Output shaft of a gearbox that slides onto the driven machine's own shaft. Lengths are from the middle of the gearbox.
- Driven shaft: 40 mm, 12 mm key, right through.
- Ring gear: 66 mm bore, hub from −25.8 to +8.2 mm, pressed on from the minus end, with a parallel key 20 x 12 x 56. The pressed hub must not tighten the bore on the driven shaft.
- Taper bearings: 65 mm bore, 23 mm wide, inner faces at ±53. A separate spacer fills the gap between gear and bearing on the minus side.
- Lip seals for a 65 mm shaft, from ±81 to ±91, where the case ends.
- 850 Nm at 40 rpm, gear thrust either way.
- Quantity: 3,000 a year.

With 65 mm outside and 40 mm inside, 850 Nm gives only about 18 MPa of torsion with the keyways left out, so plain C45 will do. It is turned from thick tube. The seal tracks are induction hardened against lip wear, and the fits are ground.

A 76 mm collar from +8.2 to +53 gives the gear a shoulder on one side and the bearing one on the other. The gear's seat is 66.04 mm, for a press fit, and 1 mm larger than the journals so that the gear passes the minus journal freely.

The gear's keyseat lies opposite the bore's keyway. On the same side only 2.2 mm of steel would remain between them; opposite, 5.2 mm remains under the keyseat.

The bore is 40.02 mm at its ends and relieved to 40.5 mm over the middle 76 mm, where the gear squeezes it. Both ends taper slightly to lead the seals on.

CAD program (FreeCAD, mm):

```python
"""Hollow shaft."""

import math

import FreeCAD as App
import Part
from FreeCAD import Vector

SPIGOT_Y = 91
INPUT_UP = 17.5  # input axis above the output axis
MODULE = 1.5
HELIX = 15
Z_HELICAL, Z_WHEEL = 13, 61
CENTRES = MODULE * (Z_HELICAL + Z_WHEEL) / 2 / math.cos(math.radians(HELIX))
OFFSET = 37
PINION_Y = math.sqrt(CENTRES**2 - (OFFSET + INPUT_UP) ** 2)
SHAFT_D, BORE_D, BORE_KEY = 65, 40, (12, 3.3)  # keyed hub 40, DIN 6885 keyway: width, depth
HUB_BORE, RELIEF_D, RELIEF_Y = 40.02, 40.5, 38  # 40 G7, relieved where the ring gear squeezes it
SEAT_D = 66
COLLAR_D = 76
RING_HUB = (-44, -10)
RING_KEY = (20, 12, 56, 7.5, 4.9)
OUT_CONE = 53
RING_FIT = 0.04
BEARING_FIT = 0.015
SEAT_FROM, SEAT_TO = (PINION_Y + z for z in RING_HUB)
RING_KEY_AT = (SEAT_FROM + SEAT_TO) / 2


def turned(profile):
    """A solid of revolution about z from (radius, z) corners."""
    points = [Vector(r, 0, z) for r, z in profile]
    face = Part.Face(Part.makePolygon(points + points[:1]))
    return face.revolve(Vector(0, 0, 0), Vector(0, 0, 1), 360)


def keyway(width, depth, d, start, end):
    return Part.makeBox(d / 2 + depth, width, end - start, Vector(0, -width / 2, start))


def ring_keyseat():
    """The round-ended seat of the ring gear's key, on the -x side, open outwards through the collar."""
    width, _, length, depth, _ = RING_KEY
    x = depth - SEAT_D / 2
    r = width / 2
    low = RING_KEY_AT - length / 2 + r
    high = RING_KEY_AT + length / 2 - r
    a, b = Vector(x, -r, low), Vector(x, r, low)
    c, d = Vector(x, r, high), Vector(x, -r, high)
    outline = Part.Wire([
        Part.Arc(a, Vector(x, 0, low - r), b).toShape(),
        Part.LineSegment(b, c).toShape(),
        Part.Arc(c, Vector(x, 0, high + r), d).toShape(),
        Part.LineSegment(d, a).toShape(),
    ])
    return Part.Face(outline).extrude(Vector(-COLLAR_D / 2, 0, 0))


def hollow_shaft_profile():
    r, seat, collar = (SHAFT_D + BEARING_FIT) / 2, (SEAT_D + RING_FIT) / 2, COLLAR_D / 2
    return [(r - 0.5, -SPIGOT_Y), (r, 1.5 - SPIGOT_Y), (r, SEAT_FROM), (seat, SEAT_FROM + 2), (seat, SEAT_TO),
            (collar, SEAT_TO), (collar, OUT_CONE), (r, OUT_CONE), (r, SPIGOT_Y - 1.5), (r - 0.5, SPIGOT_Y)]


def bore_profile(d, start, end, edge=0.5):
    """A chamfered bore, from its far end back."""
    return [(d / 2 + edge, end), (d / 2, end - edge), (d / 2, start + edge), (d / 2 + edge, start)]


def output_bore_profile():
    far_edge, far, near, near_edge = bore_profile(HUB_BORE, -SPIGOT_Y, SPIGOT_Y)
    return [far_edge, far, (far[0], RELIEF_Y + 5), (RELIEF_D / 2, RELIEF_Y), (RELIEF_D / 2, -RELIEF_Y), (near[0], -RELIEF_Y - 5), near, near_edge]


shaft = turned(hollow_shaft_profile() + output_bore_profile())
shaft = shaft.cut(keyway(*BORE_KEY, BORE_D, -SPIGOT_Y, SPIGOT_Y))
shaft = shaft.cut(ring_keyseat())

result = shaft
Part.show(result)
```
